Behind this cover lie the 208 V terminals of a rack power supply, in a recess in its rear panel. Datum: middle of the recess; x to the right, z up, in mm.

- Opening in the panel: 72 wide, 124 high.
- M4 nuts behind the panel at x 0, z ±74.
- Free panel round the recess, seen from behind the unit: 42.5 to the left, 45 to the right, 85.5 up and down.
- Two cables enter through it in M25 glands, holes 25.3, with locknuts up to 36 across. The mains is wired in the upper half, the load in the lower.
- A cable may be tugged outward with 50 N.
- It comes off only with a tool, and is earthed through its screws.
- Indoor, IP20; 4,000 a year.

Nothing here needs depth, so the cover is a flat plate of 1.2 mm steel, laser cut, tumbled and powder coated.

At 84 × 162 it overlaps the opening by 6 at the sides and 19 at the ends, where the two 4.5 screw holes lie. It stays within the free panel.

The gland holes sit at z ±42, one for each half of the terminals. From there a locknut of 36 still has 2 mm to the opening's edge.

A 50 N tug at one gland bends the plate between its screws: 50 × 32 × 116 / 148 = 1,250 N·mm. Across the hole 58.7 mm of width remains, so the stress is 1,250 / (58.7 × 1.2² / 6) = 89 MPa, which mild steel takes.

The screw seats must stay free of coating for the earth path, whose resistance is to be tested.

The model, in CadQuery:

```python
"""Wiring cover, drawn lying flat: y is the brief's z, and z = 0 is the face that lies on the panel."""

import cadquery as cq

BOTH = (-1, 1)
CLEARANCE = {3: 3.4, 4: 4.5, 5: 5.5}
T = 1.2
WIRING_BOX = (78, 55, 130)
WIRING_FLANGE = 16
WIRING_SCREW_RISE = 74
GLAND_HOLE, GLAND_RISE = 25.3, 42  # for M25 cable glands


def upright_pair(pitch):
    return [(0, s * pitch / 2) for s in BOTH]


cover = (
    cq.Workplane("XY")
    .rect(WIRING_BOX[0] + 6, WIRING_BOX[2] + 2 * WIRING_FLANGE)
    .extrude(T)
    .edges("|Z")
    .fillet(3)
    .faces(">Z")
    .workplane(origin=(0, 0, T))
    .pushPoints(upright_pair(2 * WIRING_SCREW_RISE))
    .hole(CLEARANCE[4])
    .pushPoints(upright_pair(2 * GLAND_RISE))
    .hole(GLAND_HOLE)
)

result = cover
```
